The battery of a barn robot is a steel case 162 mm long, 300 mm wide and 340 mm high, with 4 mm rounded edges, and weighs 34 kg. It is lowered from above by two handles onto a flat steel floor, and a separate clamp with two M8 tie rods holds it down. Design what locates its foot, so that it drops into place without aiming and can't slide when the robot brakes at 0.5 g in any direction. The tie rods stand 165 mm either side of the battery's middle, and their nuts on the floor reach in to 157 mm. Some wash water may get in. We build 200 a year.

Braking puts 34 × 9.81 × 0.5 = 167 N on one side of the foot. Four upright lips take that, and a folded sheet gives all four in one piece, with no tooling at 200 a year.

I use 3 mm S235, laser cut and folded, with lips 30 mm high. Inside, the tray leaves 0.5 mm on every side of the battery. Outside it is 169 by 307 mm, so it ends 153.5 mm from the middle and clears the tie rods' nuts. The worst lip is a short one, 155 mm long: with the whole load at its top edge it sees 167 × 30/232 = 22 MPa.

The bends have a 3 mm inside radius, so the battery's 4 mm edges sit down fully. The corners are cut away. The lips can then be folded without touching, and water runs out there. The tray is welded to the floor and coated with it.

The model, in CadQuery:

```python
"""Battery tray. Four folded lips locate the battery."""

import cadquery as cq

SHEET = 3
BATTERY_SIZE = (162, 300, 340)

(x, y), lip, inset = (size / 2 + 0.5 + SHEET for size in BATTERY_SIZE[:2]), 30, 2 * SHEET + 1


def folded(width, length, t, r):
    """A sheet along y with a lip folded up at each side; r is the inside radius."""
    inside = (
        cq.Workplane("XY", origin=(0, 0, t))
        .box(width - 2 * t, length, lip - t, centered=(True, True, False))
        .edges("|Y and <Z")
        .fillet(r)
    )
    return (
        cq.Workplane("XY")
        .box(width, length, lip, centered=(True, True, False))
        .edges("|Y and <Z")
        .fillet(r + t)
        .cut(inside)
    )


tray = folded(2 * x, 2 * (y - inset), SHEET, SHEET).union(
    folded(2 * y, 2 * (x - inset), SHEET, SHEET).rotate((0, 0, 0), (0, 0, 1), 90)
)

result = tray
```
